A voltage stabiliser of up to 27 kg hangs in a hallway on four 6 mm wall screws, two to a rail. Please design the rail. Each unit has two, one high and one low on its flat steel back, so we need 6,000 a year.

Take the middle of the rail as the datum. With the unit hung, the screws sit 90 mm to each side and 7 mm above it. Their heads are up to 12 mm across and 5 mm high. Two people lift the unit over the heads and lower it, without seeing them. The upper rail may end up carrying all the weight.

The rails also hold the back 14 mm off the wall, since the cooling air enters through slots in the back between them. Keep within 31 mm above the rail's middle (slots, a fold) and 106 mm to each side (nuts).

The rail is a hat section in 1.5 mm DC01. Its crown lies on the wall and its two flanges on the unit's back, and its height of 14 mm sets the air gap. Inside the hat, 12.5 mm is left for the screw heads. At 6,000 a year a progressive die pays: it pierces, notches and folds the rail in one pass.

Each flange has 10.5 mm of flat for spot welds. The rail is powder-coated once it is welded on.

The keyholes are 180 mm apart. A 13 mm hole passes the head, and a 6.5 mm slot above it lets the unit drop 10 mm onto the screw. The slot's edges then lie behind the head, so the unit can't come forward. Each keyhole leaves at least 4 mm of flat crown above and below.

If the upper rail carries everything, each screw takes 27 x 9.81/2 = 132 N. On a 6 mm screw and 1.5 mm sheet that is 132/(6 x 1.5) = 15 MPa, far below yield.

CAD program (OpenSCAD, mm):

```openscad
// Wall rail. The origin is its middle, on the unit's back; y points up as it hangs, and z to the wall.

$fn = 96;

SHEET = 1.5;  // thickness
BEND_R = 1.5;
BLANK_R = 2;  // corners of the blanks

// wall rails
RAIL_L = 210;
RAIL_CROWN = 34;
RAIL_FLANGE = 12;
RAIL_H = 14;

// for 6 mm wall screws
KEYHOLE_PITCH = 180;
KEYHOLE_D = 13;
KEYHOLE_SLOT = 6.5;
KEYHOLE_RISE = 10;

RAIL_W = RAIL_CROWN + 2 * RAIL_FLANGE;
eps = 0.01;

function arc(centre, radius, from, to, n = $fn / 4) =
    [for (i = [0 : n]) let (a = from + (to - from) * i / n)
        centre + radius * [cos(a), sin(a)]];

// Half of the hat section, from the flange's edge to the middle of the crown.
module half_hat() {
    outer_r = BEND_R + SHEET;
    foot = [-RAIL_CROWN / 2 - BEND_R, outer_r];
    shoulder = [-RAIL_CROWN / 2 + outer_r, RAIL_H - outer_r];
    edge = -RAIL_W / 2 - eps;

    polygon(concat(
        [[edge, SHEET]],
        arc(foot, BEND_R, -90, 0),
        arc(shoulder, outer_r, 180, 90),
        [[0, RAIL_H], [0, RAIL_H - SHEET]],
        arc(shoulder, BEND_R, 90, 180),
        arc(foot, outer_r, 0, -90),
        [[edge, 0]]
    ));
}

module hat() {
    half_hat();
    mirror([1, 0]) half_hat();
}

module blank() {
    offset(r = BLANK_R)
        square([RAIL_L - 2 * BLANK_R, RAIL_W - 2 * BLANK_R], center = true);
}

module keyhole() {
    circle(d = KEYHOLE_D);
    hull()
        for (y = [0, KEYHOLE_RISE])
            translate([0, y]) circle(d = KEYHOLE_SLOT);
}

module rail() {
    difference() {
        intersection() {
            rotate([90, 0, 90])
                linear_extrude(RAIL_L + 2 * eps, center = true) hat();
            translate([0, 0, -eps])
                linear_extrude(RAIL_H + 2 * eps) blank();
        }
        for (x = [-KEYHOLE_PITCH / 2, KEYHOLE_PITCH / 2])
            translate([x, -KEYHOLE_SLOT / 2, RAIL_H - SHEET - eps])
                linear_extrude(SHEET + 2 * eps) keyhole();
    }
}

rail();
```
